- What it does: holds the lower end of a leaning mast brace to the deck of a wheeled machine.
- The brace is 30 x 60 mm slotted profile. Its outer side face is upright; within that face it leans 3.5°. Its end is cut level and stands on the deck.
- Two 8 mm slots run up that face, 15 mm to each side of the brace's centre line.
- The deck is a 10 mm aluminium plate that can be tapped. It reaches 56 mm outward from the brace's face, and 36 mm behind the brace's centre.
- Load: 220 N upward when someone pushes the mast. Downward load goes straight into the deck.
- Two per machine, 600 a year. Indoor use, in reach of hands.

Only uplift matters, because the brace already stands on the deck. A folded angle of 3 mm S235 takes it: 56 mm long, with a 46 mm upright leg and a 36 mm leg on the deck. It is laser-cut, folded once, tumbled so that no edge is sharp, and powder coated.

The upright leg has two 6.6 mm holes, 30 mm apart and 32 mm above the deck, one for each slot. M6 screws with slot nuts hold there without drilling the brace, and the nuts turn to suit the lean.

Two more M6 screws go into the deck, 24 mm out from the brace. Uplift bends that leg: 220 N x 22.5 mm = 5 N m. Across the line of holes 43 mm of width remains, so the stress is about 78 MPa, a third of the steel's yield.

The model, in CadQuery:

```python
"""Brace foot."""

import math
import cadquery as cq

HEAVY_T = 3
CLEAR = {3: 3.4, 4: 4.5, 5: 5.5, 6: 6.6, 8: 9}
PROFILE_W = 30
SLOT_1 = PROFILE_W / 2
LEAN = 3.5
FOOT_RISE, FOOT_REACH, FOOT_W = 32, 24, 56
BOTH = (-1, 1)

FOOT_SIDE_SCREWS = [(k * SLOT_1 / math.cos(math.radians(LEAN)), FOOT_RISE) for k in BOTH]
FOOT_DECK_SCREWS = [(FOOT_REACH, k * 16) for k in BOTH]


def make_brace_foot():
    height, length = FOOT_RISE + 14, FOOT_REACH + 12
    foot = (
        cq.Workplane("XZ")
        .moveTo(0, height)
        .lineTo(0, 2 * HEAVY_T)
        .tangentArcPoint((2 * HEAVY_T, 0), relative=False)
        .lineTo(length, 0)
        .lineTo(length, HEAVY_T)
        .lineTo(2 * HEAVY_T, HEAVY_T)
        .tangentArcPoint((HEAVY_T, 2 * HEAVY_T), relative=False)
        .lineTo(HEAVY_T, height)
        .close()
        .extrude(FOOT_W / 2, both=True)
    )
    side_holes = cq.Workplane("YZ").pushPoints(FOOT_SIDE_SCREWS).circle(CLEAR[6] / 2).extrude(HEAVY_T)
    deck_holes = cq.Workplane("XY").pushPoints(FOOT_DECK_SCREWS).circle(CLEAR[6] / 2).extrude(HEAVY_T)
    return foot.cut(side_holes).cut(deck_holes)


result = make_brace_foot()
```
